Please design the cover over the keypad of a robotic mower. Datum: the middle of its straight rear edge, on the tray that it stands on; y runs forward, z up, in mm.

The tray is 165.2 wide at the rear edge and 166.6 at y 85, then narrows toward a round antenna cover of radius 72 centred at y 173. Behind the rear edge a stop key moves up and down. Screws of 2.9 mm come up through the tray at (±58, 12), (±58, 76), (0, 10) and (0, 83).

Below lies a silicone mat, 88 x 58, centred at y 46. Its rim stands on a wall whose top is at z 10.5, is 2.5 high when free, and must be squeezed by 0.5 to keep water off the electronics. Four keys of 14 x 10 stand at x ±10 and ±30, y 30, reaching z 15.3. A lamp window of 74 x 24 sits at y 56.

Stay below z 26. Expect knocks, rain and sun. 30,000 a year.

The seal decides the height. The mat's rim must shrink from 2.5 to 2 mm on a wall at z 10.5, so the panel's underside over it lies at 12.5. With a 2 mm wall the face there is at 14.5, and the keys stand 0.8 proud.

That face is the flat bottom of a shallow dent with sloping sides. Around it the top is crowned, so water runs off and the edges shield the keys.

Six bosses hang down to the tray and take the screws from below. They surround the mat, two of them at the middle of its long sides, so the squeeze stays even and no screw shows. Screw holes only 9 mm deep would leave up to 11 mm of solid PC above them where the wall is 2: it would sink and hold voids. So the cores run on to about 2 mm below the top: 18 mm deep at (0, 10), 13.5 at (±58, 12) and (0, 83), and 10.5 at (±58, 76). The rings of PC round them are still 2.3 to 2.5 thick where they meet the top, so a faint sink may show there; look for it on the first mouldings.

PC takes knocks well in a thin wall. Sun turns plain PC brittle, so it must be a UV-stabilised grade. It is injection moulded and parted at its foot. Keys and lamp window get 0.2 mm of gap all round, so the keys don't stick. The front edge is cut round to follow the antenna cover.

The model, in build123d:

```python
"""Control panel. It is drawn in the mower's coordinates: the brief's datum lies at (0, -304, 233), and the axes point the same way."""

import math
from build123d import *

PANEL_WALL = 2
DRAFT = 0.6  # the least, on ribs and cores
BOSS = 9
PILOT = 3.3
SMALL_BOSS = 6.5
SMALL_PILOT = 2.3
WELL_Z = 233
ANTENNA_Y, ANTENNA_R, HEIGHT = -131, 72, 259
KEY_FRONT = -304
PANEL_PLAN = [(82, KEY_FRONT, 1), (83, -219, 8), (40, -170, 1)]
PANEL_SCREWS = [(x, y) for x in (58, -58) for y in (-292, -228)] + [(0, -294), (0, -221)]
PANEL_PILOTS = [13.5, 10.5, 13.5, 10.5, 18, 13.5]  # depths of their cores, to about 2 below the top
KEYPAD_Y = -258
UPSTAND = (88, 58, 6)
KEYS_Y, KEYS_X, DISPLAY_Y, DISPLAY_Z = -274, (-30, -10, 10, 30), -248, 247.5
UP = Vector(0, 0, 1)


def tan(degrees):
    return math.tan(math.radians(degrees))


def whole(half):
    """A closed outline from its right half, given from the rear to the front."""
    return [*half, *((-x, y, r) for x, y, r in reversed(half))]


def oblong(wide, long, r, x=0, y=0):
    return [(x + u * wide / 2, y + v * long / 2, r) for u, v in ((1, -1), (1, 1), (-1, 1), (-1, -1))]


def outline(corners, z=0, grow=0):
    """A closed wire through corners (x, y, radius), anticlockwise, moved outward by grow."""
    points, edges, ends = [Vector(c[0], c[1], z) for c in corners], [], []
    for k, point in enumerate(points):
        come, go = (point - points[k - 1]).normalized(), (points[(k + 1) % len(points)] - point).normalized()
        turn = math.atan2(come.cross(go).Z, come.dot(go))
        out = (come + go).cross(UP).normalized()
        corner = point + out * (grow / math.cos(turn / 2))
        radius = max(corners[k][2] + math.copysign(1, turn) * grow, 0.3) if len(corners[k]) > 2 else 0
        run = radius * abs(math.tan(turn / 2))
        ends.append((corner - come * run, corner + go * run))
        middle = corner - out * math.copysign(radius * (1 / math.cos(turn / 2) - 1), turn)
        edges.append([Edge.make_three_point_arc(ends[k][0], middle, ends[k][1])] if radius else [])
    return Wire([e for k, arc in enumerate(edges) for e in (*arc, Edge.make_line(ends[k][1], ends[(k + 1) % len(ends)][0]))])


def prism(corners, start, end, draft=0, grow=0, plane=Plane.XY):
    """An outline drawn from one height to another; it narrows on the way by the draft."""
    if not draft:
        return Solid.extrude(plane * Face(outline(corners, start, grow)), plane.z_dir * (end - start))
    return Solid.make_loft([plane * outline(corners, start, grow), plane * outline(corners, end, grow - tan(draft) * abs(end - start))], True)


def peg(at, d, length, draft=0, way=UP):
    """A round pin of diameter d at the given point; it narrows by the draft along its length, which may be negative."""
    plane = Plane(at, z_dir=way * math.copysign(1, length))
    if not draft:
        return Solid.make_cylinder(d / 2, abs(length), plane)
    return Solid.make_cone(d / 2, d / 2 - tan(draft) * abs(length), abs(length), plane)


def boss(at, length, d=BOSS, way=UP):
    """A screw boss from its free end back to the wall that carries it."""
    return peg(at, d, length, -DRAFT, way)


def pilot(at, length, d=PILOT, way=UP):
    """The cored hole for a thread-forming screw, with its lead-in."""
    return peg(at, d, length, DRAFT, way) + peg(at, d + 1, math.copysign(0.9, length), 35, way)


def vault(rear, front, depth=0):
    """The crowned top; rear and front are (y, height at the sides, height in the middle)."""
    wires = []
    for y, side, middle in (rear, front):
        arc = Edge.make_three_point_arc((-90, y, side - depth), (0, y, middle - depth), (90, y, side - depth))
        wires.append(Wire([arc, *Wire.make_polygon([arc @ 1, (90, y, 220), (-90, y, 220), arc @ 0], close=False).edges()]))
    return Solid.make_loft(wires, True)


def panel_body(depth=0):
    top = vault((KEY_FRONT - 5, 242.5, 254), (-160, 240, 245), depth) & prism(whole(PANEL_PLAN), WELL_Z - depth, HEIGHT, 1, -depth)
    dent = prism(oblong(*UPSTAND, 0, KEYPAD_Y), DISPLAY_Z - depth, HEIGHT, -25, depth * 0.6)
    return top - dent - peg((0, ANTENNA_Y, 220), 2 * (ANTENNA_R + depth), 40, -1)


with BuildPart() as panel:
    add(panel_body())
    add(panel_body(PANEL_WALL), mode=Mode.SUBTRACT)
    add(Compound([boss((x, y, WELL_Z), 20, SMALL_BOSS) for x, y in PANEL_SCREWS]) & panel_body(1))
    add([pilot((x, y, WELL_Z), deep, SMALL_PILOT) for (x, y), deep in zip(PANEL_SCREWS, PANEL_PILOTS)], mode=Mode.SUBTRACT)
    with BuildSketch(Plane.XY.offset(DISPLAY_Z)):
        with Locations([(x, KEYS_Y) for x in KEYS_X]):
            RectangleRounded(14.4, 10.4, 3)
        with Locations((0, DISPLAY_Y)):
            RectangleRounded(74.4, 24.4, 6)
    extrude(amount=3, both=True, mode=Mode.SUBTRACT)

result = panel.part
```
